This is the upright of a welded robot pedestal, four to each, 1,200 a year. It stands on a 20 mm foot plate on the floor and carries a 25 mm top plate whose underside is 795 mm above the floor. Horizontal members 120 mm high and 120 mm wide butt against two neighbouring faces, centred 185 and 735 mm above the floor. Ribs 250 mm high stand against the other two faces at the bottom. Both ends and all these joints are closed all round. The robot pushes a leg down with up to 28 kN, and its slewing torque pushes the top sideways with 6.4 kN, diagonally to the faces. The pedestal is painted and stands in a dry hall.

Between foot plate and top plate there are 795 − 20 = 775 mm, so that is the length. I saw it square from 120 mm tube in S235, as wide as the horizontals, so that their joints lie flush.

The wall is 5 mm. The 28 kN push over about 2,240 mm² is only 13 MPa. Sideways load matters more: the free length between the horizontals is 430 mm, and 6.4 kN splits into 4.5 kN on each pair of faces. Each bends the leg with 4.5 × 0.215 = 0.97 kNm, and together they give about 24 MPa at a corner. The closed square section is equally stiff both ways, which suits a robot that turns all round.

Welding shuts the tube at both ends, and the hot air inside would blow through the last bead. A 6 mm vent in one wall lets it out. It lies at mid-length, clear of horizontals and ribs.

The model, in CadQuery:

```python
"""Leg, drawn lying along x: x = 0 is its lower end, 20 mm above the floor, and +x points up."""

import cadquery as cq

PEDESTAL_H = 820
TOP_T = 25
TUBE, TUBE_R = 120, 10
TUBE_WALL = 5
FOOT_T = 20
LEG_L = PEDESTAL_H - TOP_T - FOOT_T
VENT_D = 6


def rounded_bar(size, radius, length):
    return cq.Workplane("YZ").rect(size, size).extrude(length).edges("|X").fillet(radius)


length = LEG_L

part = rounded_bar(TUBE, TUBE_R, length).cut(
    rounded_bar(TUBE - 2 * TUBE_WALL, TUBE_R - TUBE_WALL, length)
)

# vent, through the upper wall only
vent = (
    cq.Workplane("XY", origin=(length / 2, 0, TUBE / 2 + 0.5))
    .circle(VENT_D / 2)
    .extrude(-(TUBE_WALL + 1.5))
)

result = part.cut(vent)
```
